Housing for the hinge drive of a small folding robot cube. It carries the drive on one wall while the other half of the cube turns about it. Distances along the hinge axis are from the cube's middle plane.

1. Output bearing: crossed rollers, 31 mm outside, 5 mm wide, outer end at 28.3 mm. It carries the turning half alone.
2. Reducer ring: 40 mm outside, 5 mm thick, from 7.0 to 2.0 mm, with six M2.5 screws on a 35 mm circle. A 31 mm sleeve between ring and bearing must clamp the bearing.
3. The motor's flange begins at 2.9 mm; a turning arm passes at 30.8 mm.
4. Wall: flat, 36.5 mm from the axis. M3 screws at (along, height) 26, −1; 26, −18.5; 7, −19.
5. The turning half sweeps past 23 mm from the axis. Toward the wall, leads need everything above height 4.

Peak torque 7 N·m, tilting load 7.3 N·m. Dry indoor use. Eight a year, as light as is sensible.

Bearing and reducer must share one axis, so both seats are bored in one set-up in a milled block of 6061-T6, black anodised.

The body is 44 mm across, 1 mm inside the sweep, and 27.1 mm long, which leaves 0.5 mm to the arm. A 31.01 mm bore takes bearing and sleeve against a 2 mm lip. The 40 mm seat's floor lies at 7.2 mm, 0.2 mm short of the reducer ring. The ring therefore lands on the sleeve, and its six screws clamp the bearing, not the drum.

A foot runs to the wall from height −22 to 3, below the leads. Under 7 N·m it tilts about its lower edge, and the upper M3 takes about 320 N, or 63 MPa. The threads are 7 mm deep.

To save mass, twelve 4.5 mm holes, 16 mm deep, enter the 6.5 mm wall round the bearing and leave 1 mm on each side. The foot has a pocket between its screws and a hole nearer the body.

CAD program (OpenSCAD, mm):

```openscad
// Drum. z runs along the hinge from the cube's middle plane, and the drum lies on its minus side: the brief's 28.3 mm is z = -28.3. x is the height above the hinge axis, and +y points to the wall.

$fn = 144;
eps = 0.01;

PITCH = [[1.6, 0.35], [2, 0.4], [2.5, 0.45], [3, 0.5]];  // ISO 261 coarse threads
TIGHT = 0.01;
LEAD_IN = 0.3;
WALL_IN = 36.5;
REDUCER_D = 40;
REDUCER_W = 5;
REDUCER_PCD = 35;
REDUCER_CUP_L = 14.5;
OUTPUT_BEARING = [20, 31, 5];
OUTPUT_SEAT = OUTPUT_BEARING[1] + TIGHT;
DRUM_D = 44;
DRUM_START = -30.3;
DRUM_LIP = 2;
DRUM_FOOT = 3;  // the foot reaches from the drum's underside to this height, and the leads pass over it
DRUM_SCREWS = [[-26, -1], [-26, -18.5], [-7, -19]];
DRUM_HOLE = [4.5, 16];
BEARING_AT = DRUM_START + DRUM_LIP;
OUTPUT_FACE = BEARING_AT + OUTPUT_BEARING[2] + 1.8;  // closed end of the reducer's cup, which drives the turning half
REDUCER_AT = OUTPUT_FACE + REDUCER_CUP_L;
CLAMP_GAP = 0.2;  // the reducer ring stands this far clear of the drum, on the sleeve
FLANGE_RIM = REDUCER_AT + REDUCER_W - 0.9;
DRUM_FLOOR = REDUCER_AT - CLAMP_GAP;
DRUM_END = FLANGE_RIM - CLAMP_GAP - 0.1;

// The holes and seats go down from z = 0.

// A drilled hole with its 140 degree point.
module blind_hole(d, depth) {
    rotate_extrude($fn = 48)
        polygon([
            [0, eps], [d / 2, eps], [d / 2, -depth],
            [0, -depth - d / 2 * tan(20)]
        ]);
}

module tapped_hole(d, depth) {
    pitch = lookup(d, PITCH);
    core = (d - pitch) / 2;
    drilled = depth + 2 * pitch;
    rotate_extrude($fn = 48)
        polygon([
            [0, eps], [d / 2, eps], [d / 2, -depth],
            [core, -depth], [core, -drilled],
            [0, -drilled - core * tan(20)]
        ]);
}

// A bore for a bearing, a bush or a pilot, with its lead-in.
module seat(d, depth) {
    rotate_extrude()
        polygon([
            [0, eps], [d / 2 + LEAD_IN + eps, eps],
            [d / 2, -LEAD_IN], [d / 2, -depth], [0, -depth]
        ]);
}

module body() {
    difference() {
        // rounds the inner corner between the drum and its foot
        offset(r = -3.2) offset(delta = 3.2) union() {
            circle(d = DRUM_D);
            translate([-DRUM_D / 2, 0])
                square([DRUM_FOOT + DRUM_D / 2, WALL_IN]);
        }
        // lightens the foot
        translate([-9.8, 28])
            offset(r = 3.2)
                square([10.4 - 2 * 3.2, 12 - 2 * 3.2], center = true);
        translate([-17.3, 20.5])
            circle(r = 3.25);
    }
}

module drum() {
    difference() {
        translate([0, 0, DRUM_START])
            linear_extrude(height = DRUM_END - DRUM_START)
                body();

        translate([0, 0, DRUM_START - eps])
            cylinder(r = OUTPUT_BEARING[1] / 2 - 1.5, h = DRUM_END - DRUM_START + 2 * eps);

        translate([0, 0, DRUM_END])
            seat(REDUCER_D, DRUM_END - DRUM_FLOOR);

        translate([0, 0, DRUM_FLOOR])
            seat(OUTPUT_SEAT, DRUM_FLOOR - BEARING_AT);

        for (k = [0:5])
            rotate([0, 0, 60 * k])
                translate([REDUCER_PCD / 2, 0, DRUM_FLOOR])
                    tapped_hole(2.5, 7.2);

        for (k = [0:5], turn = [20, 40])
            rotate([0, 0, 60 * k + turn])
                translate([(DRUM_D + OUTPUT_BEARING[1]) / 4, 0, DRUM_START])
                    rotate([180, 0, 0])
                        blind_hole(DRUM_HOLE[0], DRUM_HOLE[1]);

        for (s = DRUM_SCREWS)
            translate([s[1], WALL_IN, s[0]])
                rotate([-90, 0, 0])
                    tapped_hole(3, 7);
    }
}

drum();
```
